Design the service door in the sloping back of a kindergarten robot. It also cools the computer behind it and carries the stop button.

Datum: centre of the opening, seen from behind; x right, y up the slope.
- Opening: 223.2 mm wide, 141.2 mm high at its left and right ends and 143.5 at the middle, corner radius about 5. The door lies flush at those ends; the shell round it is crowned and stands 1.9 mm higher at the middle.
- M4 nuts behind it at x ±82, y ±36.
- Fan: 60 × 60 × 15 mm, blowing outward, four screws on a 50 mm square, 57 mm duct. Fresh air must come in here too.
- Stop button: 16 mm thread, 30 mm head, panel at most 3.5 mm; its body behind is 20 mm square.
- A cable bundle, 11 mm thick, runs up behind the door at x 8. Keep 5 mm from it.
- No opening that a child's finger can enter.
- Load: 50 N from a hand.
- Annual quantity: 3,000.

A flat plate does all of this, so I laser-cut it from 2 mm aluminium 5052 and powder coat it white. It is 222 × 140 mm, 0.6 mm clear at the left and right ends; above and below, the gap grows from 0.6 mm there to 1.8 mm at the middle.

The cable bundle decides the layout. The fan goes to its left, centred at x −34, and the button to its right, at x 30. Each stays about 6.5 mm from the bundle.

The fan needs no separate guard: nine slots, 3 mm wide at 6 mm pitch, are cut to the length of its round duct. Ten more slots of 60 × 3 mm near the lower edge let air in. That is about 1,800 mm² against 1,200 at the fan, so the inlet doesn't throttle it. Three millimetres keeps fingers out.

A 50 N push on the button bends the plate between the screws, 164 mm apart: 50 × 112 × 52 / 164 = 1,780 N mm. Across the metal left beside the button's hole and the slots that is about 25 MPa.

The model, in build123d:

```python
"""Hatch."""

import math
from build123d import *

SIDES = (-1, 1)  # left and right in x, down and up in y
LIGHT = 2
CLEAR = {2: 2.4, 3: 3.4, 4: 4.5, 5: 5.5, 6: 6.6}  # clearance holes by thread
HATCH = (222, 140)
HATCH_SCREW_Y = 82
HATCH_PITCH = 72
FAN_AT, STOP_AT, STOP_HOLE = (-34, 14), (30, -5), 16.2  # on the hatch; the cable bundle rises between them
VENT_W, VENT_PITCH = 3, 6
FAN_S = 60  # side of the square frame
FAN_P = 50  # pitch of the four screw holes
FAN_BORE = 57  # air duct's inner diameter


def grid(pitch):
    return [(a * pitch[0] / 2, b * pitch[1] / 2) for a in SIDES for b in SIDES]


HATCH_HOLES = grid((2 * HATCH_SCREW_Y, HATCH_PITCH))

with BuildPart() as hatch:
    with BuildSketch():
        RectangleRounded(*HATCH, 5)
        with Locations(*HATCH_HOLES, *[(FAN_AT[0] + x, FAN_AT[1] + y) for x, y in grid((FAN_P, FAN_P))]):
            Circle(CLEAR[4] / 2, mode=Mode.SUBTRACT)
        with Locations(STOP_AT):
            Circle(STOP_HOLE / 2, mode=Mode.SUBTRACT)
        for row in range(-4, 5):  # the fan's guard
            with Locations((FAN_AT[0], FAN_AT[1] + row * VENT_PITCH)):
                SlotOverall(round(2 * math.sqrt((FAN_BORE / 2 - 1) ** 2 - (row * VENT_PITCH) ** 2)), VENT_W, mode=Mode.SUBTRACT)
        with Locations((0, -HATCH[1] / 3)):  # air inlet
            with GridLocations(FAN_S + VENT_PITCH, VENT_PITCH, 2, 5):
                SlotOverall(FAN_S, VENT_W, mode=Mode.SUBTRACT)
    extrude(amount=-LIGHT)

result = hatch.part
```
